We need the upper cover for the motor end of a gate ram, 20,000 a year. It keeps rain off the motor and lets the owner reach the motor's shaft with a key. Datum: centre of the cover's lower edge, x forward, z up.

The housing's rim below is 115 mm square, its sides bowed 3 mm, with 8 mm corners. A lip 3.2 mm in from the rim's edge rises to z = 3.2, and a foam strip lies outside it. M5 screws stand at x = ±64.5 on faces at z = 0. The 63 mm motor leans: its axis runs from (6.5, 18.4, 0) to the key socket at (6.5, -1.2, 76), and its casing reaches z = 80. A soft plug, 32 x 20 mm on top, closes the key opening and snaps into a 24 x 15 mm hole with 3 mm corners.

Sun, rain, -15 to +50 °C. Stay below z = 110.

The load is only weather and knocks, so this is a thin shell moulded in PA6-GF30: 2.7 mm at the sides and 3.2 mm at the top. It stands 90 mm tall, which clears the motor. The sides lean inward, so it draws off a plain core in an open-and-shut mould, and the domed top sheds water.

The wall leaves 0.5 mm to the housing's lip, and its edge presses on the foam. A 3.5 mm thick foot at each end takes an M5 screw, with a raised strip running up from it.

The key opening sits in the middle, over the motor's shaft, in a shallow recess for the plug. I also feed the mould there, through a skin that is milled out afterwards. The plastic then reaches the rim evenly, and no gate mark lands on the sealing edge.

CAD program (CadQuery, mm):

```python
"""Hood."""

import cadquery as cq

HALF = 57.5
BOW = 3
CORNER = 8
HOOD_WALL, CROWN_WALL = 2.7, 3.2
HOOD_ROWS = [(0, HALF, HALF), (30, 55.5, 56), (60, 51.5, 53), (92, 45, 48.5)]  # height, half length, half width
CROWN, CROWN_R = 90, 220
STRIP_W, STRIP_H, STRIP_PROUD = 22, 42, 2.2
FOOT_X, FOOT_D, FOOT_H = 64.5, 12, 3.5
INSERT_L, INSERT_W, INSERT_SEAT = 32, 20, CROWN - 1.6
HATCH_L, HATCH_W, HATCH_R = 24, 15, 3  # under the insert, for a hexagon key in the motor's shaft


def between(*sections):
    """A loft through (height, sketch) pairs."""
    wires = [
        sketch.reset().faces().val().outerWire().moved(cq.Location((0, 0, z)))
        for z, sketch in sections
    ]
    return cq.Workplane(obj=cq.Solid.makeLoft(wires))


def oblong(w, h, r, u=0):
    return cq.Sketch().push([(u, 0)]).rect(w, h).reset().vertices().fillet(r)


def plan(half_x, half_y, inset=0):
    x, y = half_x - inset, half_y - inset
    corners = [(x - BOW, BOW - y), (x - BOW, y - BOW), (BOW - x, y - BOW), (BOW - x, BOW - y)]
    outline = cq.Sketch()
    for k, middle in enumerate([(x, 0), (0, y), (-x, 0), (0, -y)]):
        outline = outline.arc(corners[k], middle, corners[(k + 1) % 4])
    return outline.assemble().vertices().fillet(CORNER - inset)


def crown(top, radius):
    return cq.Workplane("XZ", origin=(0, 0, top - radius)).sphere(radius)


def hood_form(inset, top, radius, edge):
    form = between(*[(z, plan(x, y, inset)) for z, x, y in HOOD_ROWS])
    return form.intersect(crown(top, radius)).faces(">Z").edges().fillet(edge)


strip = between(
    (0, oblong(8, STRIP_W, 1, u=HALF + STRIP_PROUD - 4)),
    (STRIP_H, oblong(6, STRIP_W - 2, 1, u=50.9)),
)
foot = between(
    (0, oblong(FOOT_D + 7, FOOT_D + 2, 6.9)),
    (FOOT_H, oblong(FOOT_D + 6.5, FOOT_D + 1.5, 6.65)),
).translate((FOOT_X - 3, 0, 0))
screw_hole = cq.Workplane(obj=cq.Solid.makeCone(5.5 / 2, 5.6 / 2, FOOT_H)).translate((FOOT_X, 0, 0))

hood = hood_form(0, CROWN, CROWN_R, 4)
for turn in (0, 180):
    hood = (
        hood.union(strip.rotate((0, 0, 0), (0, 0, 1), turn))
        .union(foot.rotate((0, 0, 0), (0, 0, 1), turn))
        .cut(screw_hole.rotate((0, 0, 0), (0, 0, 1), turn))
    )
hood = hood.cut(hood_form(HOOD_WALL, CROWN - CROWN_WALL, CROWN_R + 20, 2))

seat = cq.Workplane("XY", origin=(0, 0, INSERT_SEAT))
hood = hood.cut(seat.placeSketch(oblong(INSERT_L + 0.4, INSERT_W + 0.4, 2.2)).extrude(2))
hood = hood.cut(seat.placeSketch(oblong(HATCH_L, HATCH_W, HATCH_R)).extrude(-CROWN_WALL))

result = hood
```
